One of two gripper fingers on a desktop robot arm. It is driven by a gear below it and turns the other finger. Origin on its pivot, underside z = 0, tip toward -x, other finger toward +y, mm.
- Other finger: pivot at y = 20, turning equally the opposite way through teeth of module 1.25.
- Drive gear below: a hexagon 10 across flats standing up to z = 3.6, with the pivot screw through it.
- Palm plate: underside at z = 3.8.
- Claw servo's nose: 11.6 across, hanging from the palm to z = -0.2 between the fingers, centred at x = -19.7, y = 10.
- Rubber pad, 7 x 8 x 1, its outer end 68 from the pivot. The pads meet midway when shut.
- Usual part a 25 mm cube.
- It must stop at 30 degrees open, before its drive leaves mesh.
- Students stall it: 5.4 N at the pad, and 0.35 N m passed to the other finger.
- 100 a year.

Stall decides the root. On a 10 mm pitch radius, 0.35 N m is 35 N on a tooth. Over 3.6 of face, with a form factor of 0.3, that is 35 / (3.6 x 1.25 x 0.3) = 26 MPa, against about 45 for PLA. The finger is therefore printed solid, and its tooth gaps end in full radii. Four teeth of a 16 tooth circle cover the 30 degrees.

The blade is 3.6 thick, to run 0.2 below the palm, and bows outward to make room for the part and to clear the servo's nose, by 2.8 when shut. Only the tip rises, to 9, for the 8 mm pad. A ledge under the pad and a shoulder behind it locate it, and it is sunk by 0.4.

The pad's face is toed in by 10 degrees, so the two pads lie parallel at an opening of 24, close to the usual cube. A heel behind the pivot meets its twin at 30 degrees and is the stop. The hexagonal hole has 0.05 all round for glue.

The part in OpenSCAD (millimetres):

```openscad
// Near finger.

$fn = 96;
eps = 0.01;

CLAW_OPENING = 30;
SLIP = 0.2;  // left between the two pads when shut
BOND = 0.05;  // thickness of a glue line
CLAW_BACKLASH = 0.15;  // of a pair of printed gears
FINGER_MODULE = 1.25;
FINGER_TEETH = 16;
FINGER_DEDENDUM = 1.1;
FINGER_Y = FINGER_MODULE * FINGER_TEETH / 2;
FINGER_L = 68;
FINGER_T = 3.6;
TIP_L = 8;
TIP_W = 6.5;
TIP_H = 9;
TOE_IN = 10;  // degrees: the tips meet when shut, and the pads lie parallel at an opening of 24
PAD_L = 7;
PAD_H = 8;
PAD_T = 1;
PAD_SUNK = 0.4;
HEEL = [5, 8.5];  // behind the pivots: the fingers meet here when wide open
FINGER_KEY = 10;  // hexagon of the driven gear

PAD_FACE = [-FINGER_L, FINGER_Y - SLIP / 2, TIP_H - PAD_H];
tip_root = TIP_L - FINGER_L;
first = 45;
count = 4;
toe = on_pad(0, PAD_SUNK - PAD_T);
jaw = on_pad(TIP_L + 1, PAD_SUNK - PAD_T);

function polar(r, angle) = r * [cos(angle), sin(angle)];

function on_pad(x, y) =
    [PAD_FACE.x, PAD_FACE.y] + polar(x, -TOE_IN) + polar(y, 90 - TOE_IN);

// Points of an arc in n steps, without its end point.
function arc(centre, r, from, to, n) =
    [for (i = [0 : n - 1]) centre + polar(r, from + (to - from) * i / n)];

// The same from a through b to c, for less than half a turn.
function three_point_arc(a, b, c, n) =
    let (
        u = b - a,
        v = c - a,
        centre = a + [v.y * (u * u) - u.y * (v * v), u.x * (v * v) - v.x * (u * u)] / (2 * cross(u, v)),
        p = a - centre,
        q = c - centre,
        from = atan2(p.y, p.x)
    )
    arc(centre, norm(p), from, from + atan2(cross(p, q), p * q), n);

// Polygon with rounded corners.
module rounded(points, radius) {
    offset(r = radius) offset(delta = -radius) polygon(points);
}

// 20 degree involute gear with a tooth at the angle first; only count teeth stand on the root circle.
// Each gap ends in one full radius.
module gear(size, teeth, first, count, addendum, backlash, dedendum) {
    pitch_r = size * teeth / 2;
    base_r = pitch_r * cos(20);
    root_r = pitch_r - dedendum * size;
    tip_r = pitch_r + addendum * size;
    thickness = size * PI / 2 - backlash / 2;

    function involute(r) =
        let (pressure = acos(min(base_r / r, 1)))
        tan(pressure) - pressure * PI / 180;

    function half(r) =
        (thickness / (2 * pitch_r) + involute(pitch_r) - involute(r)) * 180 / PI;

    start_r = max(base_r, root_r + size / 2);
    spread = 180 / teeth;  // from a tooth's middle to where it meets the root circle
    radii = [start_r, (start_r + tip_r) / 2, tip_r];

    // root radius, tangent to the root circle in the middle of the gap
    rise = start_r * cos(spread - half(start_r)) - root_r;
    run = start_r * sin(spread - half(start_r));
    gap_r = (rise * rise + run * run) / (2 * rise);
    sweep = 2 * atan2(rise, run);

    function flank(angle, hand) =
        [for (r = radii) polar(r, angle + hand * half(r))];

    function tooth(angle) =
        let (
            before = angle - spread,
            after = angle + spread,
            up = flank(angle, -1),
            down = flank(angle, 1)
        )
        concat(
            arc(polar(root_r + gap_r, before), gap_r, before + 180, before + 180 - sweep, 16),
            three_point_arc(up[0], up[1], up[2], 8),
            arc([0, 0], tip_r, angle - half(tip_r), angle + half(tip_r), 6),
            three_point_arc(down[2], down[1], down[0], 8),
            arc(polar(root_r + gap_r, after), gap_r, after + 180 + sweep, after + 180, 16)
        );

    last = first + (count - 1) * 360 / teeth;
    polygon(concat(
        [for (k = [0 : count - 1]) each tooth(first + k * 360 / teeth)],
        arc([0, 0], root_r, last + spread, first + 360 - spread, 96)
    ));
}

// the blade bows outward round the work
module blade() {
    heel_side = [tip_root - 1, FINGER_Y - TIP_W];
    polygon(concat(
        three_point_arc([0, -8], [-30, -9], heel_side, 64),
        [heel_side, toe + polar(2.4, -90 - TOE_IN), toe],
        three_point_arc(jaw, [-30, 1], [0, 6], 64),
        [[0, 6]]
    ));
}

difference() {
    linear_extrude(TIP_H) {
        gear(FINGER_MODULE, FINGER_TEETH, first, count, 0.8, CLAW_BACKLASH, FINGER_DEDENDUM);
        blade();
        rotate(-CLAW_OPENING)
            rounded([[0, 0], [HEEL[1] - 0.5, 0], [HEEL[1], FINGER_Y], [HEEL[0], FINGER_Y]], 0.5);
    }

    // leaves the raised tip
    translate([tip_root, 20, FINGER_T])
        rotate([90, 0, 0])
            linear_extrude(40)
                offset(r = 2) offset(delta = -2)
                    square([2 * FINGER_L, 20]);

    // seat of the pad: a ledge under it and a shoulder behind it
    translate(PAD_FACE)
        rotate(-TOE_IN)
            translate([PAD_L - TIP_L, -PAD_T, 0])
                cube([TIP_L, 2 * PAD_T, TIP_H]);

    translate([0, 0, -eps])
        cylinder(r = (FINGER_KEY / 2 + BOND) / cos(30), h = FINGER_T + 2 * eps, $fn = 6);
}
```
